- Job: tie together the tops of four posts on a small racing drone and form the floor under its camera.
- Datum: plate centre, front toward −y. The posts are 5.5 mm across, on a 32 mm square, with an M3 screw down into each.
- A camera holder 41 mm square stands on top. At each screw a metal sleeve, 4.75 mm across, presses on the plate with 1,330 N.
- The level camera ends at y = 3.5 mm, and the holder's rear bridge starts at y = 10.5 mm. The camera's lead must drop between them to the boards below.
- The holder's sides are open underneath for |y| below 13 mm. Antennas and wires need places for cable ties.
- Wet landings; no splinters if bent; lightness matters.
- 120 needed each year.

Little load reaches this plate apart from the clamping at its corners. After the hole's chamfer, each sleeve bears on about 7.5 mm², so the pressure is 1,330 / 7.5 = 177 MPa. 7075-T6 takes that with ease and bends rather than splinters. The plate is anodised, as bare 7075 pits in the wet. A thickness of 1.5 mm is enough, and 2 mm would add a third to the weight.

The outline is four round ears of 3.5 mm radius joined by hollow sides, 39 mm over all. The front is cut back to 11.5 mm from the centre, while the rear stays at 16 mm to run under the bridge.

The lead's window is 6 x 5.5 mm, centred at y = 7.5 mm, so it lies wholly in the gap behind the camera. Slots 3 mm wide take the cable ties, and the outer pair opens under the holder's arches. A 3 mm cutter can rout the window and the slots, and 0.2 mm chamfers protect the wires.

The model, in CadQuery:

```python
"""Top plate."""

import cadquery as cq

M3_CLEAR = 3.2
POST_PITCH = 32
PLATE_EDGE = 0.2  # chamfer for cable ties and wires
EAR_R = 3.5
TOP_T = 1.5
TOP_SIDE, TOP_FRONT = 16, 11.5  # from the centre to the hollow sides
TOP_REAR = 16  # under the camera holder's bridge
LEAD_WINDOW, LEAD_WINDOW_R = (6, 5.5), 1.5
TIE_SLOT_W, TIE_SLOT_L = 3, 5.5
TIE_ROW_Y = 7.5
TIE_X, OUTER_TIE_X = 7, 12
FRONT_SLOT_L, FRONT_SLOT_Y = 6, -6.5
CORNERS = ((1, 1), (-1, 1), (-1, -1), (1, -1))
POST_XY = [(x * POST_PITCH / 2, y * POST_PITCH / 2) for x, y in CORNERS]


def hollow_radius(side):
    """Radius of the hollow side that touches two ears and passes this far from the centre."""
    half = POST_PITCH / 2
    drop = half - side
    return (half**2 + drop**2 - EAR_R**2) / (2 * (EAR_R + drop))


def quarter_turns(x, y, k):
    """The point turned k times by 90 degrees about the centre."""
    return ((x, y), (-y, x), (-x, -y), (y, -x))[k]


def eared_outline(*sides):
    """Four round ears on the standoffs, joined by hollow sides toward +x, +y, -x and -y."""
    ears = [cq.Vector(x, y, 0) for x, y in POST_XY]
    hollows = []
    for k, side in enumerate(sides):
        centre = cq.Vector(side + hollow_radius(side), 0, 0)
        touch = ears[0] + (centre - ears[0]).normalized() * EAR_R
        points = ((touch.x, -touch.y), (side, 0), (touch.x, touch.y))
        hollows.append([quarter_turns(x, y, k) for x, y in points])
    outline = cq.Workplane("XY").moveTo(*hollows[0][0])
    for hollow, ear, following in zip(hollows, ears, hollows[1:] + hollows[:1]):
        tip = ear + ear.normalized() * EAR_R
        outline = outline.threePointArc(hollow[1], hollow[2])
        outline = outline.threePointArc((tip.x, tip.y), following[0])
    return outline.close()


def top_outline():
    return eared_outline(TOP_SIDE, TOP_REAR, TOP_SIDE, TOP_FRONT)


# A window for the camera's lead, and slots for cable ties.
lead_window = (
    cq.Workplane("XY")
    .center(0, TIE_ROW_Y)
    .rect(*LEAD_WINDOW)
    .extrude(TOP_T)
    .edges("|Z")
    .fillet(LEAD_WINDOW_R)
)
tie_slots = [(x, y) for x in (-TIE_X, TIE_X) for y in (-TIE_ROW_Y, TIE_ROW_Y)]
tie_slots += [(-OUTER_TIE_X, TIE_ROW_Y), (OUTER_TIE_X, TIE_ROW_Y)]

plate = (
    top_outline()
    .extrude(TOP_T)
    .cut(lead_window)
    .pushPoints(tie_slots)
    .slot2D(TIE_SLOT_L, TIE_SLOT_W, 90)
    .cutThruAll()
    .pushPoints([(0, FRONT_SLOT_Y)])
    .slot2D(FRONT_SLOT_L, TIE_SLOT_W)
    .cutThruAll()
    .pushPoints([(0, 0), *POST_XY])
    .circle(M3_CLEAR / 2)
    .cutThruAll()
)

result = plate.faces("<Z or >Z").edges().chamfer(PLATE_EDGE)
```
